- Upper half of the propeller hub on a drone's anticlockwise rotors. Its colour must set it apart from the black clockwise hubs.
- Datum: rotor axis, lower edge of the cap at z = 0.
- Below: a 36 mm hub base with a 31.96 mm spigot that rises to z = 1.5. Four M3 socket screws on a 27 mm circle pass through both into the motor.
- Above: the propeller's wooden hub seats at z = 12, pressed down with 1,000 N.
- Under the propeller: a drive plate, 28.96 mm in diameter, fills z = 8 to 12. Two 4 mm pins, 11 mm either side of the axis, reach down to z = 2.
- Centre: an M10 × 1 thread insert, 6 mm long, takes the clamping screw.
- A 12 mm wide release button at the side, midway between two of the screws and at 90° to the line of the pins, moves in to 13.5 mm from the axis and stands up to z = 6.4.
- Torque: 2.1 N·m. Speed: 3,800 rpm.
- 80 a year.

Everything here must run true, so the cap is turned from 6061-T6, then milled and drilled. The aluminium is left bright.

A 32 mm skirt centres it on the spigot with 0.04 mm of clearance. On top, a 29 mm recess 4.2 mm deep swallows the 4 mm drive plate, so the propeller bears on the outer rim and not on the plate. The screw recesses cut into the rim and leave about 300 mm². If only half of that touches the wood, the pressure is 1,000 / 150 = 7 MPa.

The screw heads sit in 6 mm counterbores and end 0.8 mm below the recess floor, clear of the plate. They leave 2.5 mm of metal under each head.

Each pin takes 2.1 N·m / 22 mm = 95 N. Its hole is 4.2 mm, loose enough to drop the propeller on by hand. A pocket in the side, 6.6 mm high, clears the button.

The model, in OpenSCAD:

```openscad
// Bright hub cap. Its lower edge, z = 0 in the brief, is at z = 63 here.

$fn = 96;

HUB_D = 36;
HUB_SPLIT = 63;
HUB_TOP = 75;
HUB_PCD = 27;
HUB_HOLE = 3.2;
HUB_SEAT = 67;
HUB_JOINT = 64.5;
HUB_SPIGOT = 32;
SLIDE_W = 12;
SLIDE_T = 5;
SLIDE_TRAVEL = 3;
SLIDE_PLAY = 0.1;
SLIDE_Z = HUB_JOINT - SLIDE_PLAY - SLIDE_T / 2;
BUTTON_X = 16.5;
BUTTON_H = 10;
SLIDE_CORNER = 1.5;
BUTTON_ROOF = SLIDE_Z - SLIDE_T / 2 + BUTTON_H + 2 * SLIDE_PLAY;
DRIVE_D = 29;
DRIVE_RECESS = 4.2;
DRIVE_PIN_Y = [8.5, 11];
DRIVE_PIN_HOLE = 4.2;
BUSH_D = 10;
HUB_CAP_OUTSIDE = [[HUB_D - 0.6, HUB_SPLIT], [HUB_D, HUB_SPLIT + 0.3], [HUB_D, HUB_TOP]];
HUB_CAP_SKIRT = [[HUB_SPIGOT, HUB_JOINT], [HUB_SPIGOT, HUB_SPLIT]];
HUB_CAP_RECESS = [[DRIVE_D + 0.6, HUB_TOP], [DRIVE_D, HUB_TOP - 0.3], [DRIVE_D, HUB_TOP - DRIVE_RECESS]];
eps = 0.01;

function polar(r, angle) = [r * cos(angle), r * sin(angle)];

function bolt_circle(pcd, first = 45) = [for (k = [0:3]) polar(pcd / 2, first + 90 * k)];

function drive_pins(hand) = [for (s = [1, -1]) [0, s * DRIVE_PIN_Y[hand]]];

module bores(points, z, d, depth) {
    for (p = points)
        translate([p[0], p[1], z])
            cylinder(d = d, h = depth);
}

// Revolves a closed profile of [diameter, place along the axis].
module turned(profile) {
    rotate_extrude()
        polygon([for (p = profile) [p[0] / 2, p[1]]]);
}

// A rounded rectangle between two x and two y of a plane.
module window(xs, ys, corner) {
    translate([xs[0] + corner, ys[0] + corner])
        offset(r = corner)
            square([xs[1] - xs[0] - 2 * corner, ys[1] - ys[0] - 2 * corner]);
}

module button_recess() {
    half = SLIDE_W / 2 + SLIDE_CORNER + 0.1;
    window([BUTTON_X - SLIDE_TRAVEL, HUB_D / 2 + 4], [-half, half], SLIDE_CORNER + 0.1);
}

hand = 1;

difference() {
    turned(concat(
        [[BUSH_D, HUB_JOINT]],
        HUB_CAP_SKIRT,
        HUB_CAP_OUTSIDE,
        HUB_CAP_RECESS,
        [[BUSH_D, HUB_TOP - DRIVE_RECESS]]
    ));
    translate([0, 0, HUB_SPLIT - eps])
        linear_extrude(BUTTON_ROOF - HUB_SPLIT + eps)
            button_recess();
    bores(drive_pins(hand), HUB_JOINT - eps, DRIVE_PIN_HOLE, HUB_TOP);
    bores(bolt_circle(HUB_PCD), HUB_JOINT - eps, HUB_HOLE, HUB_TOP);
    bores(bolt_circle(HUB_PCD), HUB_SEAT, 6, HUB_TOP);
}
```
